Under every arm of a toy quadcopter a lamp shines down, so that the pilot sees the craft at dusk.
- The part sits in a round-ended hole, 11.2 x 6.2 mm, in the arm's floor, which is 0.8 mm thick. It is laid in from above.
- When the body closes, two posts of 1.4 mm come down 12 mm apart along the hole's length, and stop 1.1 mm above the floor's upper face.
- It holds a 3 mm LED, 5.2 mm long, pointing down. The LED's 3.8 mm flange is to sit about 3 mm above the floor's upper face.
- It should spread light to the sides as well, and may stand up to 3 mm below the arm.
- It meets knocks and scratches from landings.
- Quantity: 400,000 a year.

Light and knocks together point to clear polycarbonate, injection moulded with the outside in a polished cavity.

The lens is a hollow blister, 11 x 6 mm, that drops through the hole with 0.1 mm of gap all round. It stands 1.7 mm proud below the arm, so light also leaves by its sides, and its lower edge is rounded by 1 mm.

A flange of 14 x 8 mm rests on the floor. It is 1.1 mm thick, just the height that the posts leave, and they land near its two ends. The closing body therefore traps the lens without screw or glue.

A tube with a 3.15 mm bore rises from the blister's bottom to 3.1 mm above the floor. The LED slides in until its flange rests on the tube, and a drop of glue keeps it there.

CAD program (CadQuery, mm):

```python
"""Arm lens. Heights count upward from a plane 3.2 mm above the upper face of the arm's floor."""

import math
import cadquery as cq

WALL = 0.8
DRAFT = 0.6
PLAY = 0.1
ARM_DEPTH = 4
LENS_L = 11
LENS_W = 6
LENS_PROUD = 1.7
LENS_T = 1.1
LAMP_Z = -0.1
FLOOR = WALL - ARM_DEPTH
LAMP_D = 3


def tan(angle):
    return math.tan(math.radians(angle))


def post(d, tip, root, draft=DRAFT):
    """A round along z, d across at its tip, that widens by the draft toward its root."""
    length = abs(root - tip)
    return cq.Workplane(
        obj=cq.Solid.makeCone(
            d / 2, d / 2 + length * tan(draft), length, cq.Vector(0, 0, tip), cq.Vector(0, 0, root - tip)
        )
    )


def rod(d, z0, z1):
    return cq.Workplane("XY", origin=(0, 0, z0)).circle(d / 2).extrude(z1 - z0)


# a clear blister that looks through the arm's floor and holds a 3 mm LED
lens = (
    cq.Workplane("XY", origin=(0, 0, FLOOR - WALL - LENS_PROUD))
    .slot2D(LENS_L, LENS_W)
    .extrude(WALL + LENS_PROUD)
    .faces("<Z")
    .edges()
    .fillet(1)
)
flange = cq.Workplane("XY", origin=(0, 0, FLOOR)).slot2D(LENS_L + 3, LENS_W + 2).extrude(LENS_T)
pocket = (
    cq.Workplane("XY", origin=(0, 0, FLOOR + LENS_T))
    .slot2D(LENS_L - 2 * LENS_T - 0.4, LENS_W - 2 * LENS_T - 0.4)
    .extrude(-WALL - LENS_PROUD, taper=DRAFT)
)
lens = (
    lens.union(flange)
    .cut(pocket)
    .union(post(LAMP_D + 1.5 * PLAY + 2 * LENS_T, LAMP_Z, -ARM_DEPTH - LENS_PROUD + LENS_T))
    .cut(rod(LAMP_D + 1.5 * PLAY, -ARM_DEPTH - LENS_PROUD + LENS_T, LAMP_Z))
)

result = lens
```
